The moving end of a large cable chain has to be held behind and above a sliding carriage. The carriage has two M8 threads in its top, 40 and 22 mm in from the rear edge; the chain's end lies 171 mm above that top, and is held by two M6 screws 72 and 148 mm behind the edge, 45 mm along the travel from the M8 threads. A small cable shield shares the support, with M5 screws 44 and 176 mm behind the edge and 11 mm to the other side. Chain and cables hang on it with about 60 N while the carriage starts and stops at 900 mm/s; 60 a year, in oil mist.

The load sits well behind its screws, so I bend a foot, a stem and a shelf from 8 mm S235. The chain's middle is 132 mm from the nearer M8 screw, which makes 60 × 0.132 = 7.9 N m. In the 40 mm wide foot, less the screw's 9 mm hole, that is 7900 / (31 × 8² / 6) = 24 MPa, and the low stress leaves room for the jolts of each stop.

The stem rises 13 mm behind the carriage's edge. The shelf widens to 165 mm, so the chain's last links and the shield both rest on it.

The plate is thick enough to tap, so the M5 and M6 threads go straight into the shelf and need no nuts underneath. Bends have an inside radius of 12 mm, one and a half times the thickness. Paint protects it.

The part in CadQuery (millimetres):

```python
"""Chain post, drawn where it stands in the machine: the carriage's top is at z = 746, its rear edge at y = 215 with +y to the rear, and the M8 screws are at x = 405."""

import math
import cadquery as cq


def span(middle, size):
    return middle - size / 2, middle + size / 2


CLEAR = {3: 3.4, 4: 4.5, 5: 5.5, 6: 6.6, 8: 9, 10: 11}

GUIDE_HEIGHT = 45
GUIDE_SHOULDER = 4  # height of the datum wall that the rail is pushed against
BED_T = 20
BED_TOP = 680
BED_Z = BED_TOP - BED_T
CARRIAGE_T = 25
CARRIAGE_Z = BED_TOP - GUIDE_SHOULDER + GUIDE_HEIGHT
CARRIAGE_TOP = CARRIAGE_Z + CARRIAGE_T
TRAY_T = 2
BIG_CHAIN, BIG_PITCH, BIG_CHAIN_Y = (60, 100, 22), 78, 325  # height, width, pivot cap
BIG_CHAIN_START, BIG_CHAIN_ANGLES = (466, BED_Z + TRAY_T + BIG_CHAIN[0] / 2), [0, 0, 0, 0, 0, 47, 88, 130, 165, 165, 165, 180, 180, 180]  # 1092 long, where the stroke asks 922
BIG_PIVOTS = [BIG_CHAIN_START]
for angle in map(math.radians, BIG_CHAIN_ANGLES):
    BIG_PIVOTS.append((BIG_PIVOTS[-1][0] + BIG_PITCH * math.cos(angle), BIG_PIVOTS[-1][1] + BIG_PITCH * math.sin(angle)))
TRAY_HOLE_Y = span(BIG_CHAIN_Y, 76)
POST_T, POST_FOOT_Y, POST_Y, POST_STEM_X, POST_SHELF_X, POST_SHELF_Y = 8, 160, 228, (385, 425), (355, 520), 398
POST_TOP = BIG_PIVOTS[-1][1] - BIG_CHAIN[0] / 2
POST_SCREWS = [(sum(POST_STEM_X) / 2, y) for y in (175, 193)]
POST_CHAIN_SCREWS = [(450, y) for y in TRAY_HOLE_Y]
SHIELD_X = (358, 430)
SHIELD_Y = (270, 380)
SHIELD_SCREWS = [(sum(SHIELD_X) / 2, y) for y in (SHIELD_Y[0] - 11, SHIELD_Y[1] + 11)]


def folded(outer, inner, t, across):
    """Sheet between its outer and inner lines (three points each), bent at an inside radius of 1.5 t."""
    middle = sum(across) / 2
    return (
        cq.Workplane("YZ", origin=(across[0], 0, 0))
        .polyline(outer + inner[::-1])
        .close()
        .extrude(across[1] - across[0])
        .edges(cq.selectors.NearestToPointSelector((middle, *outer[1])))
        .fillet(2.5 * t)
        .edges(cq.selectors.NearestToPointSelector((middle, *inner[1])))
        .fillet(1.5 * t)
    )


t = POST_T
top = POST_TOP - t / 2

stem = folded(
    [(POST_FOOT_Y, CARRIAGE_TOP), (POST_Y + t, CARRIAGE_TOP), (POST_Y + t, top - 30)],
    [(POST_FOOT_Y, CARRIAGE_TOP + t), (POST_Y, CARRIAGE_TOP + t), (POST_Y, top - 30)],
    t,
    POST_STEM_X,
)
shelf = folded(
    [(POST_Y, top - 40), (POST_Y, POST_TOP), (POST_SHELF_Y, POST_TOP)],
    [(POST_Y + t, top - 40), (POST_Y + t, POST_TOP - t), (POST_SHELF_Y, POST_TOP - t)],
    t,
    POST_SHELF_X,
)

# Threads at their major diameter
result = (
    stem.union(shelf)
    .copyWorkplane(cq.Workplane("XY", origin=(0, 0, CARRIAGE_TOP + t)))
    .pushPoints(POST_SCREWS)
    .hole(CLEAR[8], t)
    .copyWorkplane(cq.Workplane("XY", origin=(0, 0, POST_TOP)))
    .pushPoints(POST_CHAIN_SCREWS)
    .hole(6, t)
    .copyWorkplane(cq.Workplane("XY", origin=(0, 0, POST_TOP)))
    .pushPoints(SHIELD_SCREWS)
    .hole(5, t)
)
```
